Eight battery cells stand in a row with insulating dividers and soft packing between them, and two of these parts, 80 a year, hold the row together at the bottom and higher up so that its thrust never reaches the electrical links. The row is 120 mm wide and 386 mm long with square corners, and may shift 0.6 mm sideways; from the floor under it, the dividers have shoulders 126.2 mm wide between heights of 6.5 and 48 mm, below which one part lies and on which the other rests. Packing and swelling push the row apart with up to 200 N, shared by the two, inside a dry steel case that leaves 66 mm to each side of the row's middle and 205 mm to each end.

This is a band round live cells, so it has to insulate as well as hold. I rout it from 6 mm glass-epoxy laminate (FR4), which fits under the 6.5 mm shoulders. The window is 121.2 x 386 mm: 0.6 mm of play at each side and none along the row.

The end rims work as beams. With 100 N spread over 121 mm, the moment is 100 x 121 / 8 = 1,510 N mm. A rim 8 mm wide and 6 mm thick sees 24 MPa. That is under half of polycarbonate's yield, but this thrust lasts for years, and under lasting load polycarbonate creeps and can crack above about 14 MPa. End rims of polycarbonate would be 10 MPa over that. Rims 11 mm wide would come down to 12.5 MPa, but they would bow 1.4 mm with only 1 mm left to the case. So I chose the laminate. It insulates as well, breaks in bending only above 300 MPa and is about eight times as stiff: the 8 mm rim then bows 5 x 100 x 121³ / (384 x 20,000 x 256) = 0.45 mm, with 4 mm to the case. The long sides only pull, at 50 N each, so 3.1 mm is enough. That also gives the upper frame 2.5 mm of bearing on the shoulders and keeps the outside to 127.4 x 402 mm.

A router can't cut a sharp inner corner, and the row's corners are square. A relief of 2.5 mm radius at each corner clears them. It bites into the wide end rim and leaves the narrow side whole. The laminate's dust is harmful and its cut edges scratch, so it is routed under extraction and the edges are sanded smooth before they meet the cells.

CAD program (build123d, mm):

```python
"""Cell frame. Two of them band the stack and take the thrust of its cushions, so that the busbars don't."""

from build123d import *

WIDE_GASKET = 2
CELL_L = 120
CELL_W = 44
CELL_COUNT = 8
CELL_FRAME_T = 6  # glass-epoxy laminate (FR4): polycarbonate would creep
DIVIDER_T = 2
CELL_PLAY = 0.6
CELL_FRAME_RIM = (3.1, 8)
CELL_PITCH = CELL_W + DIVIDER_T + WIDE_GASKET
CELL_WINDOW = (CELL_L + 2 * CELL_PLAY, CELL_COUNT * CELL_PITCH + DIVIDER_T)
CELL_FRAME_R, CELL_FRAME_RELIEF = 2, 2.5  # routed reliefs clear the corners of the end dividers
CUT = Mode.SUBTRACT

width, length = CELL_WINDOW
with BuildPart() as frame:
    with BuildSketch():
        RectangleRounded(width + 2 * CELL_FRAME_RIM[0], length + 2 * CELL_FRAME_RIM[1], CELL_FRAME_R)
        Rectangle(width, length, mode=CUT)
        with GridLocations(width - 2 * CELL_FRAME_RELIEF, length, 2, 2):
            Circle(CELL_FRAME_RELIEF, mode=CUT)
    extrude(amount=CELL_FRAME_T)

result = frame.part
```
